On each large wheel of a sewer crawler, this part clamps the rim to its hub, and it is what the workshop takes off to change a wheel. The rim's middle is two steel sheets, 3 mm together, with a 26 mm bore. Behind it the hub has a flat face of 50 mm diameter with three M4 threads on a 36 mm circle, and a pilot that ends 0.7 mm below the rim's outer face. The hexagon heads of four rim bolts, 10 mm across flats on a 72 mm circle, stand round the part. The wheel passes up to 20 N m, in wet grit. Yearly need: 600.

This is a plain ring, turned from 6061-T6 bar and drilled in a jig. Its 50 mm diameter matches the hub's face, so each screw squeezes disc, rim and hub in a straight stack and bends nothing. It also stays about 5 mm clear of the rim bolts' heads.

Because the hub's pilot stops short, a flat back is enough: the disc always lands on the rim and never on the pilot. It is 3 mm thick and has 4.5 mm holes for the M4 screws. At about 3 kN a screw, friction on the hub's face alone holds 3 x 3000 x 0.15 x 0.018 = 24 N m, above the 20 asked. The bore is 17.5 mm, and the outer edges are broken 0.4 mm.

The model, in CadQuery:

```python
"""Hub disc."""

import cadquery as cq

CLEAR = {1.6: 1.8, 2: 2.2, 2.5: 2.9, 3: 3.4, 4: 4.5, 5: 5.5, 6: 6.6}
DISC_D, DISC_T, DISC_BORE, DISC_PCD = 50, 3, 17.5, 36

disc = (
    cq.Workplane("XY")
    .circle(DISC_D / 2)
    .circle(DISC_BORE / 2)
    .extrude(DISC_T)
    .faces(">Z")
    .edges()
    .chamfer(0.4)
    .faces(">Z")
    .workplane(origin=(0, 0, DISC_T))
    .polarArray(DISC_PCD / 2, 0, 360, 3)
    .hole(CLEAR[4])
)

result = disc
```
